- A hinge pin for a hydraulic linkage under a shunter, used in two places with equal sizes.
- Datum: the joint's middle.
- Two steel plates, 9.5 mm thick, have their inner faces at ±16.4 mm and bores of 25 mm.
- Between them swings an eye 30 to 32 mm wide, with a 25 mm bore that needs grease.
- The pin must stay still in the plates, so that only the eye's bore wears.
- Load: up to 13 kN across the pin; slow swinging, a few dozen times a day.
- It goes in from one side, and a grease gun reaches it from that side only. It must come out again for service.
- Spray, grit and road dirt.
- 120 a year.

A headed pin goes in from one side, and a circlip in a 23.9 mm groove keeps it there. Only the first 8 mm under the head are a press fit, at 25.03 mm. They stop the pin turning in its plate. The rest is 24.92 mm, so it slides through the eye and the far plate, and a few taps free it.

Grease enters by an M8 × 1 nipple in the 34 mm head, follows a 7 mm drilling and leaves by a 3 mm cross hole at the middle of the eye.

Spread over eye and plates, 13 kN bends the pin with 6.5 kN × 13.7 mm = 89 N m, or about 60 MPa. Strength is no worry; wear is. So the pin is turned from 42CrMo4, induction-hardened and ground.

CAD program (FreeCAD, mm):

```python
"""Link pin."""

import FreeCAD as App
import Part
from FreeCAD import Vector

T10 = 9.53
NIPPLE_HOLE = (8, 1, 8)  # thread, pitch and depth for a grease nipple DIN 71412
PIN_D = 25
PIN_GROOVE = (23.9, 1.3)
PIN_OUTLET_D = 3
LINK_X = 16.4
PRESS = 0.03
RUN = 0.08

LINK_OUT = LINK_X + T10
outer_face = LINK_OUT
outlets = (0,)

# Half the section of the turned piece; square outer edges are chamfered
edge = 0.5
head_r = 34 / 2
press_r = (PIN_D + PRESS) / 2
run_r = (PIN_D - RUN) / 2
groove_r = PIN_GROOVE[0] / 2
bottom = -outer_face - 5
groove_z = bottom + 5 + 8 + 1 + 2 * outer_face - 8.7
groove_end = groove_z + PIN_GROOVE[1]
top = groove_end + 4

points = [
    (0, bottom),
    (head_r - edge, bottom),
    (head_r, bottom + edge),
    (head_r, bottom + 5 - edge),
    (head_r - edge, bottom + 5),
    (press_r, bottom + 5),
    (press_r, bottom + 13),
    (run_r, bottom + 14),
    (run_r, groove_z),
    (groove_r, groove_z),
    (groove_r, groove_end),
    (run_r, groove_end),
    (run_r, top - edge),
    (run_r - edge, top),
    (0, top),
    (0, bottom),
]
section = Part.Face(Part.makePolygon([Vector(x, 0, z) for x, z in points]))
pin = section.revolve(Vector(0, 0, 0), Vector(0, 0, 1), 360)

# A nipple's thread, and a way that goes on to the depth of the pin's grease way
size, pitch, length = NIPPLE_HOLE
way_r = (size - pitch) / 2
pin_way = outer_face + 5 + max(outlets) + 2
pin_head = Vector(0, 0, bottom)
pin = pin.cut(Part.makeCylinder(size / 2, length, pin_head))
pin = pin.cut(Part.makeCylinder(way_r, pin_way, pin_head))

# the drill's point
pin = pin.cut(Part.makeCone(way_r, 0, 0.3 * 7, Vector(0, 0, bottom + pin_way)))

for z in outlets:
    pin = pin.cut(Part.makeCylinder(PIN_OUTLET_D / 2, PIN_D, Vector(0, 0, z), Vector(1, 0, 0)))

result = pin
Part.show(result)
```
